A guard post beside a press is a 38.1 mm square steel tube with a 6.35 mm wall, about 1.4 m tall. This part closes each end of it and gives it a flat foot on a bracket 4.76 mm thick and 90 mm wide, which has an 11 mm hole on the tube's axis for one M10 screw from the far side. The post weighs 15 kg with all that hangs on it, and a push of 300 N at half its height puts 150 N sideways on each end. The need is 192 a year.

One screw on the tube's axis has to hold the post upright, so the end must be broad, flat and thick enough for a thread. I take a 66 mm square of 12.7 mm S235 plate, laser cut, with 4 mm corner radii.

The square stands 14 mm beyond the tube on every side, room for a fillet weld all round, and stays 12 mm inside both long edges of the bracket. It also gives the post a wider foot than the tube's own 38 mm.

The M10 thread goes right through the middle and can be 12.7 mm long, more than the screw's diameter, so no nut is needed inside the closed tube. It is tapped in a jig before welding. The 150 N is held by friction under the clamped plate. The plate is painted with the post.

CAD program (FreeCAD, mm):

```python
"""Post plate."""

import FreeCAD as App
import Part
from FreeCAD import Vector

POST_PLATE = 66
POST_PLATE_T = 12.7
POST_SCREW_D = 10

plate = Part.makeBox(
    POST_PLATE,
    POST_PLATE,
    POST_PLATE_T,
    Vector(-POST_PLATE / 2, -POST_PLATE / 2, 0),
)
upright_edges = [
    e for e in plate.Edges
    if abs(e.Vertexes[0].Z - e.Vertexes[1].Z) > 1e-6
]
plate = plate.makeFillet(4, upright_edges)

screw_hole = Part.makeCylinder(POST_SCREW_D / 2, POST_PLATE_T + 2, Vector(0, 0, -1))
result = plate.cut(screw_hole)

Part.show(result)
```
